A 17 kg hydraulic power pack hangs on the front of an upright steel wall, 6 mm thick, inside a truck. A lifting mast runs 10 mm behind the wall, so no tool can reach there. One person should be able to hang the pack and then fix it. This part goes between the two; 300 are needed a year.

Measured from the middle of the pack's manifold:

- The manifold's flat back is 110 wide and 64 high, with two M10 threads at ±41 on its centreline. Tank and motor reach ±65 to the sides.
- The wall has two plain 16.6 mm holes in line with those threads.
- It also has four M6 threads, at 74 to one side and 68 to the other, 27 above and 27 below.
- The pack's weight acts about 75 mm in front of the wall.

The pack's own threads face the wall, where no key fits. So the plate is screwed to the pack on the bench, from behind. The M10 heads stand out of its back, drop into the wall's 16.6 mm holes and carry the 17 kg while the fitter sets four M6 screws from the front. The heads are 10 high, so they end 4 behind the wall and 6 short of the mast.

They carry the weight, but don't stop the pack from tipping forward: they are plain pegs, with nothing that hooks behind the wall, and the pack leans out with 12.5 N m. The fitter must keep one hand on it, with about 60 N towards the wall at 200 mm above the heads, until an upper M6 screw is in.

The plate is 164 × 76, which puts the M6 screws outside the tank and motor, within reach of a key. It has two 11 mm and four 6.6 mm clearance holes, with 11 mm from each corner hole to the edges.

The load is small: 167 N at 75 mm is 12.5 N m. Flat 6 mm S235, laser-cut and zinc-plated, is stiff enough and needs no bend or weld.

The model, in build123d:

```python
"""Pack plate. It is screwed to the power pack on the bench; those screws' heads then hang it in the wall, and it is fixed from the front.

Drawn flat, its back on z = 0: x runs from the truck's middle and y is the height over the floor, so the manifold's middle lies at (270, 607)."""

from build123d import *

CLEAR = {3: 3.4, 4: 4.5, 5: 5.5, 6: 6.6, 8: 9, 10: 11, 12: 13.5, 16: 17.5}  # clearance holes by thread
PACK_AT = (270, 166)
PACK_Z = 607
PACK_SCREW_X = 41
PACK_PLATE_T = 6
PACK_PLATE_SCREWS = ((196, 338), (580, 634))
ADD = Mode.ADD
CUT = Mode.SUBTRACT


def span(middle, size):
    return middle - size / 2, middle + size / 2


def grid(xs, ys):
    return [(x, y) for x in xs for y in ys]


def patch(xs, ys, r=0, mode=ADD):
    """Sketches a rectangle between limits."""
    with Locations((sum(xs) / 2, sum(ys) / 2)):
        size = abs(xs[1] - xs[0]), abs(ys[1] - ys[0])
        RectangleRounded(*size, r, mode=mode) if r else Rectangle(*size, mode=mode)


def holes(d, places, mode=CUT):
    with Locations(*places):
        Circle(d / 2, mode=mode)


PACK_SCREWS = grid(span(PACK_AT[0], 2 * PACK_SCREW_X), [PACK_Z])

(x0, x1), (z0, z1) = PACK_PLATE_SCREWS
with BuildPart() as plate:
    with BuildSketch():
        patch((x0 - 11, x1 + 11), (z0 - 11, z1 + 11), 6)
        holes(CLEAR[10], PACK_SCREWS)
        holes(CLEAR[6], grid(*PACK_PLATE_SCREWS))
    extrude(amount=PACK_PLATE_T)

result = plate.part
```
